- A small striking face for the end of an aluminium slide table. It takes the blow whenever the table reaches the end of its stroke.
- Table: two places on each end face, 20.5 mm to either side of the centreline and 27 mm above the unit's base. Each has a 3 mm hole, 6 mm deep from the end face, inside a recess 5.3 mm wide and 1.5 mm deep.
- The striking face must stand 0.5 mm out of the table's end, because the stroke is set from it.
- It meets either a shock absorber's rod, with a flat tip of 2.4 mm diameter, or an M5 stop bolt with a flat tip.
- The mean braking force is about 310 N, at 0.5 m/s. It must not work loose under repeated blows.
- Dusty halls, no oil.
- Four per unit, 12,000 a year.

The absorber's rod puts 310 N on a 2.4 mm tip: 310 / 4.5 = 69 MPa, repeated at every landing. Bare aluminium could wear there, so a hardened steel face takes the blow.

At 12,000 a year a headed pin suits cold heading. C10C flows well in the die and can be case-hardened afterwards; nickel plating protects it.

The head is 5 mm across and 2 mm high, which fills the 1.5 mm recess and leaves the face 0.5 mm proud. It bears on the recess floor over a ring between 3 and 5 mm diameter, 12.6 mm², so the aluminium sees only 310 / 12.6 = 25 MPa and the shank carries none of the blow.

The shank only holds the stud in. It measures 3.1 mm over its knurl, a 0.1 mm press fit. At 4 mm long it stops 0.5 mm before the 3 mm hole ends, so the head always seats first. A 0.2 mm chamfer starts it in the hole.

The part in build123d (millimetres):

```python
"""Striker stud."""

from build123d import *

STUD_D = 5
STUD_HEAD, STUD_SHANK_D, STUD_SHANK_L, KNURL = 2, 3, 4, 0.1

with BuildPart() as stud:
    Cylinder(STUD_D / 2, STUD_HEAD, align=(Align.CENTER, Align.CENTER, Align.MIN))
    Cylinder((STUD_SHANK_D + KNURL) / 2, STUD_SHANK_L, align=(Align.CENTER, Align.CENTER, Align.MAX))  # over the knurl
    rims = stud.edges().filter_by(GeomType.CIRCLE).sort_by(Axis.Z)
    chamfer([rims[0], rims[-1]], 0.2)

result = stud.part
```
